We need a cover for the open end of a pivot housing on a robot's levelling rods. It also has to keep the two taper roller bearings' outer rings in place.

Datum is the housing's end face. The bore is ø55, and the outer ring ends 18 below the face. The bearing's cage and inner ring stand up to 4 beyond that ring and turn. The head of the pivot pin, ø38, turns too and comes within 6 of the face. The cast boss is about 75 to 76 across, and its end wall may be tapped.

The pivot swings slowly in carton dust. Fitters want to grease it without opening it, and nothing should stand out from the cover. Each robot has four, so 1,200 a year.

One turned piece can close the bore and hold the bearings. A spigot 18.4 long reaches down to the outer ring. It is hollow, 52 inside, so it presses on the ring alone and clears cage and pin head. Its 54.9 outside slips into the bore.

The spigot is 0.4 longer than the ring lies deep, so that it surely holds the rings. Each of the two outer rings may be up to 0.12 narrow, so with a spigot of just 18 the plate could seat with the spigot still 0.24 short, and turning adds about 0.1 either way: 0.34 at worst. The gap of 0.06 to 0.5 that the longer spigot leaves under the plate is filled with silicone sealant against the dust.

The plate is 5 thick and ø77, so it covers the cast edge all round. Three countersunk M4 screws on a 65 circle sit in the middle of the boss's wall, between the 55 bore and the outside. Their heads need 2.3 of the 5 mm and lie flush.

An M6 thread in the centre takes a grease fitting at service and a flush plug otherwise.

6061-T6 bar is quick to turn and strong enough for a ring that is only clamped. The cap is turned from both sides, drilled in a jig and painted on its outer face and rim only, with the thread plugged: a coat of 0.06 on the spigot would use up its 0.05 of play a side.

The part in CadQuery (millimetres):

```python
"""Rod cap."""

import cadquery as cq

BOSS_R = 38
PIVOT_GAP = 5
BOSS_LONG = 65
CLEAR = {3: 3.4, 4: 4.5, 5: 5.5, 6: 6.6, 8: 9, 10: 11, 12: 13.5, 16: 17.5, 20: 22}


class Bearing:
    """A taper roller bearing, with the seal that goes with it."""

    def __init__(self, bore, od, width, cup, seal):
        self.bore = bore
        self.od = od
        self.width = width
        self.cup = cup
        self.seal = seal


ROD_BEARING = Bearing(30, 55, 17, 13, (38, 52, 7))  # 32006
BEARING_SPACER = 6
CAP_THICK = 5
CAP_GAP = 0.4  # under the plate, so that the spigot meets even narrow cups; filled with sealant

ROD_CAP_CIRCLE = 65


def pivot_levels(b):
    """A pivot's stack, from the closed end of its housing: seal, first cone's back, shoulder, spacer, second cup's end, second cone's back."""
    cone = 3 + b.seal[2] + 1
    spacer = cone + b.width
    return 3, cone, spacer - b.cup, spacer, spacer + BEARING_SPACER + b.cup, spacer + BEARING_SPACER + b.width


ROD_LEVELS = [PIVOT_GAP + z for z in pivot_levels(ROD_BEARING)]


def cap_profile(b, d, reach):
    """A closed cap, whose spigot reaches in past the cage and clamps the bearings' cups."""
    r, inside = b.od / 2 - 0.05, b.od / 2 - 1.5
    return [(0, 0), (inside, 0), (inside, -reach), (r - 0.3, -reach), (r, 0.3 - reach), (r, 0), (d / 2, 0), (d / 2, CAP_THICK - 0.5), (d / 2 - 0.5, CAP_THICK), (0, CAP_THICK)]


ROD_CAP = (ROD_BEARING, 2 * BOSS_R + 1, PIVOT_GAP + BOSS_LONG + CAP_GAP - ROD_LEVELS[4])
ROD_CAP_SINK = (CLEAR[4], round(2.24 * 4 + 0.1, 1), 90)
ROD_CAP_PORT = 6  # for grease

result = (
    cq.Workplane("XZ")
    .polyline(cap_profile(*ROD_CAP))
    .close()
    .revolve(360, (0, 0), (0, 1))
    .faces(">Z")
    .workplane(origin=(0, 0, CAP_THICK))
    .polarArray(ROD_CAP_CIRCLE / 2, 60, 360, 3)
    .cskHole(*ROD_CAP_SINK)
    .faces(">Z")
    .workplane(origin=(0, 0, CAP_THICK))
    .hole(ROD_CAP_PORT)
)
```
